The elbow of an arm support joins a forearm rod to a link. Datum: elbow axis, x along the rod, y up, z toward the near side.

- Fixed 12 mm axle between link plates at z ±26; use two 6001 bearings (12 × 28 × 8).
- Rod, 8 high by 10 wide, centred at y −6, starting at x 46.5. It must come out sideways for repair. A 3 mm cap plate (z −8 to −5) closes it in, with M4 screws at (65, −15.5) and (50, 2.5).
- A tie bar pulls at (−25, 0) on a pin with a 7 mm shank. The bar's inner face is at z −13.1, with 3 mm of shims before it.
- A 12 mm buffer on the link, at 25 mm radius, lies 80° below the rod when rod and link are square. It must stop the hub 50° either way, out of reach of fingers.

Covers leave 38 mm radius, and z ±12 where the rod leaves. Loads: 14 N m in use; 32 N m on the stops or sideways. 200 a year.

One piece serves as lever, stop and rod socket, so nothing can slip between them. Thin walls round the rod call for 7075, milled and anodised.

The disc is 35 mm in radius and 20 mm thick. On that width the bearings would stand only 12 mm apart. A boss up to z 20.5 spreads them to 22.5 mm, so 32 N m sideways loads each with 1.4 kN.

The stop is a closed arc slot, 12.6 mm wide, round the buffer. It leaves 4.7 mm of metal to the bearing seat and 3.7 mm to an unbroken rim, so no finger gets in. At 25 mm radius its ends take 32/0.025 = 1.3 kN.

The rod lies in an open slot 8.06 mm wide and stands 0.15 mm out of it, so the cap clamps the rod before it meets the socket. A lug below and a shoulder above carry the two M4 threads. The pin hole is 6.98 mm, a press fit.

CAD program (CadQuery, mm):

```python
"""Elbow hub. The crank for the tie bar and the socket for the rod, in one."""

import math
import cadquery as cq

ELBOW_RANGE = 50
LEAD = 0.4  # lead-in chamfer of seats and shaft ends
RING = 0.01
PRESS = 0.02
PITCH = {3: 0.5, 4: 0.7, 5: 0.8, 6: 1, 8: 1.25}
BEARINGS = {  # bore, outside, width, inner ring's outside
    "6701": (12, 18, 4, 14), "F6901": (12, 24, 6, 15.8), "6001": (12, 28, 8, 17.1),
    "6903": (17, 30, 7, 21.2), "30/8": (8, 22, 11, 12.5)}
BUFFER_D = 12
PIN_SHANK = 7
CRANK_R = 25
ELBOW_POST_R, ELBOW_POST_ANGLE = 25, -80
HUB_R, HUB_T, HUB_BORE = 35, 10, 24  # its rim is unbroken
HUB_BOSS, BUFFER_SLOT = (17, 20.5), 12.6  # spreads the bearings; the closed slot that the buffer swings in
SOCKET_T = 8
ROD_W = 8
ROD_T = 10
ROD_Y = -6
ROD_SPAN = (46.5, 299.5)
SOCKET = [(42, -14, 0), (58.5, -14, 2.6), (58.5, -20.5, 3.5), (71.5, -20.5, 5), (71.5, -12.5, 2.6), (83, -11.5, 0.5),
          (83, -0.5, 0.5), (70, 3.5, 2.6), (69, 7, 1), (42, 7, 0)]
NOSE_STEP = (71.5, 1.2)  # where the socket steps down to its nose, and how far
SOCKET_SCREWS = [(65, -15.5), (50, 2.5)]
NIP = 0.15


def span(x, y, z):
    """A box between two values on each axis."""
    size = [b - a for a, b in (x, y, z)]
    return cq.Workplane("XY").box(*size, centered=False).translate((x[0], y[0], z[0]))


def cylinder(r, z0, z1):
    return cq.Workplane("XY", origin=(0, 0, z0)).circle(r).extrude(z1 - z0)


def seat(d, depth):
    """A reamed or bored hole with its lead-in, going up from its mouth at z = 0."""
    return (
        cq.Workplane("XZ")
        .polyline([(0, 0), (d / 2 + LEAD, 0), (d / 2, LEAD), (d / 2, depth), (0, depth)])
        .close()
        .revolve(360, (0, 0, 0), (0, 1, 0))
    )


def tapped(m, depth, points, z):
    """Blind tapped holes, going up from z."""
    mouth = cq.Workplane("XY", origin=(0, 0, z)).pushPoints(points)
    thread = mouth.circle(m / 2).extrude(depth)
    drill = round(m - PITCH[m] + 0.01, 1)
    core = (
        cq.Workplane("XY", origin=(0, 0, z))
        .pushPoints(points)
        .circle(drill / 2)
        .extrude(depth + 3 * PITCH[m])
    )
    return thread.union(core)


def polar(r, angle):
    return r * math.cos(math.radians(angle)), r * math.sin(math.radians(angle))


_, outside, width, _ = BEARINGS["6001"]
(boss, top), swing = HUB_BOSS, ELBOW_RANGE - math.degrees((BUFFER_SLOT - BUFFER_D) / 2 / ELBOW_POST_R)

socket = (
    cq.Workplane("XY", origin=(0, 0, -SOCKET_T))
    .polyline([(20, SOCKET[-1][1]), (20, SOCKET[0][1]), *[c[:2] for c in SOCKET[1:-1]]])
    .close()
    .extrude(2 * SOCKET_T)
)
for x, y, radius in SOCKET[1:-1]:
    socket = socket.edges("|Z").edges(cq.selectors.NearestToPointSelector((x, y, 0))).fillet(radius)

hub = (
    cylinder(HUB_R, -SOCKET_T, SOCKET_T)
    .union(socket)
    .edges("|Z")
    .filter(lambda e: e.Center().x > 0 and abs(math.hypot(e.Center().x, e.Center().y) - HUB_R) < 0.01)
    .fillet(3)
    .union(cylinder(HUB_R, -HUB_T, HUB_T))
    .union(cylinder(boss, 0, top))
)

# the slot's ends are the elbow's stops
inner, outer = ELBOW_POST_R - BUFFER_SLOT / 2, ELBOW_POST_R + BUFFER_SLOT / 2
start, end = ELBOW_POST_ANGLE - swing, ELBOW_POST_ANGLE + swing
slot = (
    cq.Workplane("XY", origin=(0, 0, -HUB_T))
    .moveTo(*polar(inner, start))
    .threePointArc(polar(inner, ELBOW_POST_ANGLE), polar(inner, end))
    .tangentArcPoint(polar(outer, end), relative=False)
    .threePointArc(polar(outer, ELBOW_POST_ANGLE), polar(outer, start))
    .tangentArcPoint(polar(inner, start), relative=False)
    .close()
    .extrude(2 * HUB_T)
)
hub = hub.cut(slot)

hub = hub.cut(span((NOSE_STEP[0], 90), (-30, 30), (SOCKET_T - NOSE_STEP[1], SOCKET_T)))
hub = hub.cut(span((SOCKET[0][0], 90), (-30, 30), (-SOCKET_T, NIP - ROD_T / 2)))  # the cap's place
window = span(
    (ROD_SPAN[0] - 3, 90),
    (ROD_Y - ROD_W / 2 - 0.03, ROD_Y + ROD_W / 2 + 0.03),
    (-SOCKET_T, ROD_T / 2),
).edges("|Z").fillet(2.6)
hub = hub.cut(window)

bearing = seat(outside - RING, width)
hub = (
    hub.cut(bearing.mirror("XY").translate((0, 0, top)))
    .cut(bearing.translate((0, 0, -HUB_T)))
    .cut(cylinder(HUB_BORE / 2, -HUB_T, top))
    .cut(seat(PIN_SHANK - PRESS, 2 * HUB_T).translate((-CRANK_R, 0, -HUB_T)))
    .cut(tapped(4, 8.5, SOCKET_SCREWS, NIP - ROD_T / 2))
)

result = hub
```
